A linear axis needs a lid over the outer face of each idler housing, 400 a year. It keeps fingers and cardboard dust away from a turning pulley and hides the belt's tension screws. Crews take it off to set the belt.

Coordinates are y from the module's centreline and z from the bed. The housing's face runs from y −1 to −139 and z 5 to 154, with 2 mm corners at the top and at the lower end of the y −1 edge. It is cut away where T-nuts slide past into the frame: a notch from y −89 to −113, up to z 19; and the flank set back to y −124 between z 18 and 42, then to −127.5 up to z 65. The lid must leave those ways open.

The housing has M4 threads, 10 deep, at (−8, 22), (−117, 22), (−130, 138) and (−8, 138). It carries no load beyond knocks in transport. Nothing may stand proud of its outside.

With no working load, this can be a flat sheet. I laser-cut it from 4 mm 5052-H32, deburr it and anodise it black.

The outline repeats the housing's face, notch and stepped flank included. A plain rectangle would shut the T-nuts out of the frame's slots. The inner corners of those reliefs have a 3 mm radius.

Four countersunk M4 screws hold it, so no head stands proud. Each countersink is 8.96 across and 2.2 deep, which leaves about 1.8 mm of straight 4.5 mm hole below it. That is what the 4 mm sheet is for: in 2 mm sheet the countersink would go right through and open the hole. An M4 × 12 screw then reaches 8 mm into the housing.

CAD program (build123d, mm):

```python
"""Idler cover."""

import math
from build123d import *

CLEARANCE = {4: 4.5, 8: 9.0, 10: 11.0}
FRAME_H = 154
FOOT_SLOT = (101, 12, 8, 20, 16)  # y, mouth, lip, width, depth, for DIN 508 nuts 12 x M10
END_Y = 139
END_Z = 5
WAIST = [(124, 18), (127.5, 42), (END_Y, 65)]  # y above each step, z of the step
NOTCH_W, NOTCH_Z, RELIEF_R = 24, 19, 3
HOUSING_Y = 1
HOUSING_R = 2
COVER_T = 4
COUNTERSINK_D = 8.96
IDLER_COVER_HOLES = [(-8, 22), (-117, 22), (-130, 138), (-8, 138)]
HANGING = (Align.CENTER, Align.CENTER, Align.MAX)


def flipped(points):
    return [(-p[0], *p[1:]) for p in reversed(points)]


def outline(points):
    """A face through points (u, v) or (u, v, corner radius)."""
    with BuildSketch() as sketch:
        with BuildLine():
            Polyline(*[p[:2] for p in points], close=True)
        make_face()
        for radius in sorted({p[2] for p in points if len(p) > 2}):
            spots = [p[:2] for p in points if p[2:] == (radius,)]
            fillet([v for v in sketch.vertices() if any(math.dist((v.X, v.Y), s) < 1e-6 for s in spots)], radius)
    face = sketch.face()
    return face if face.normal_at().Z > 0 else -face


def along_x(face, start, end, mode=Mode.ADD):
    extrude(Plane.YZ.offset(start) * face, end - start, dir=(1, 0, 0), mode=mode)


def on_x(x, way, points):
    return [Plane((x, y, z), z_dir=(way, 0, 0)).location for y, z in points]


def holes(places, diameter, depth, lead_in=0):
    with Locations(*places):
        Cylinder(diameter / 2, depth, align=HANGING, mode=Mode.SUBTRACT)
        if lead_in:
            Cone(diameter / 2, diameter / 2 + lead_in, lead_in, align=HANGING, mode=Mode.SUBTRACT)


def relieved_side(radius):
    """Underside and flank of an end piece, relieved so that nuts slide past it into the frame's slots."""
    (deep, ledge), (shallow, step), (side, eave) = WAIST
    near, far = FOOT_SLOT[0] - NOTCH_W / 2, FOOT_SLOT[0] + NOTCH_W / 2
    return [(near, END_Z), (near, NOTCH_Z, RELIEF_R), (far, NOTCH_Z, RELIEF_R), (far, END_Z), (side, END_Z), (side, ledge), (deep, ledge, RELIEF_R),
            (deep, step, RELIEF_R), (shallow, step), (shallow, eave, RELIEF_R), (side, eave), (side, FRAME_H, radius)]


def idler_outline():
    return outline(flipped([(HOUSING_Y, END_Z, HOUSING_R), *relieved_side(HOUSING_R), (HOUSING_Y, FRAME_H, HOUSING_R)]))


with BuildPart() as cover:
    along_x(idler_outline(), 0, COVER_T)
    holes(on_x(COVER_T, 1, IDLER_COVER_HOLES), CLEARANCE[4], COVER_T, (COUNTERSINK_D - CLEARANCE[4]) / 2)

result = cover.part
```
